- Sits between a lift's upright and the flat beam of a reading arm, and sets the arm's height. Each arm rests on two. 80 a year.
- Datum: z = 0 on the arm's axis, y = 0 on the upright's centreline.
- Upright: 20 mm slotted profile, with nuts for M5 screws at z 11.3 and 24, and a 4.1 mm hole at z 2 for a 4 mm pin. The slot is open for the first 6.1 mm, so the pin bears only in the core behind it, up to 14 mm from the upright's face.
- Beam: flat, covering z -9 to 33 here. The same M5 screws pass through it, in 5.5 mm holes.
- Beside the upright a fixed cover stands 7.2 mm further forward than the upright's face. The beam must pass in front of it without touching.
- Worst load: about 70 N vertically, with the arm fully out.
- Indoors, moving up and down by 600 mm.

The beam has to clear the cover by a safe margin, and that sets the thickness: stock 12.7 mm plate leaves 5.5 mm of air. 6061-T6 is cut by laser to 20 × 36 mm, as wide as the upright, then drilled and reamed.

Screws in a slotted profile hold only by friction, so the height comes from a pin. A 4 mm dowel is pressed into a reamed 3.98 mm hole at z 2 and slips into the upright. It takes the 70 N in shear at under 6 MPa. It also bends, since the slot is open round it: 70 N at up to 14 mm gives 156 MPa, which a steel dowel bears.

The pin sets the height of the block, not of the beam. Only the screws' friction holds the beam to the block, and the 5.5 mm holes in both leave 1 mm of play. With the pin's own 0.1 mm, a refitted arm returns to within 1.1 mm of its old height at each block. The two blocks stand 160 mm apart: if they shift opposite ways the arm tilts, and the antenna, 480 mm from their middle with the arm out, moves by 2.2 × 480 / 160 = 6.6 mm. So the beam must be pressed down at both blocks while the screws are tightened, which takes up the play the same way each time.

Two 5.5 mm holes pass the M5 screws. The block spans z -3 to 33, which leaves 3 mm of metal under the pin and stays within the beam's outline. It is anodised black with the reamed hole masked, since a coating there would spoil the press fit.

The model, in CadQuery:

```python
"""Root spacer, drawn flat: x is the brief's y, y is its z, and z runs from the beam to the upright."""

import cadquery as cq

CLEAR = {3: 3.4, 4: 4.5, 5: 5.5, 6: 6.6, 8: 8.4}
DOWEL_HOLE = {d: d - 0.02 for d in (3, 4, 8)}
PROFILE = 20
MAST_PIN = (4, 24)
ROOT_T = 12.7
ROOT_SCREWS = (11.3, 24)
ROOT_PIN = 2
COVER_BOTTOM = -3
COVER_TOP = 33

result = (
    cq.Workplane("XY")
    .center(0, (COVER_BOTTOM + COVER_TOP) / 2)
    .rect(PROFILE, COVER_TOP - COVER_BOTTOM)
    .extrude(ROOT_T)
    .edges("|Z")
    .fillet(2)
    .faces(">Z")
    .workplane(origin=(0, 0, ROOT_T))
    .pushPoints([(0, z) for z in ROOT_SCREWS])
    .hole(CLEAR[5])
    .faces(">Z")
    .workplane(origin=(0, 0, ROOT_T))
    .pushPoints([(0, ROOT_PIN)])
    .hole(DOWEL_HOLE[MAST_PIN[0]])
)
```
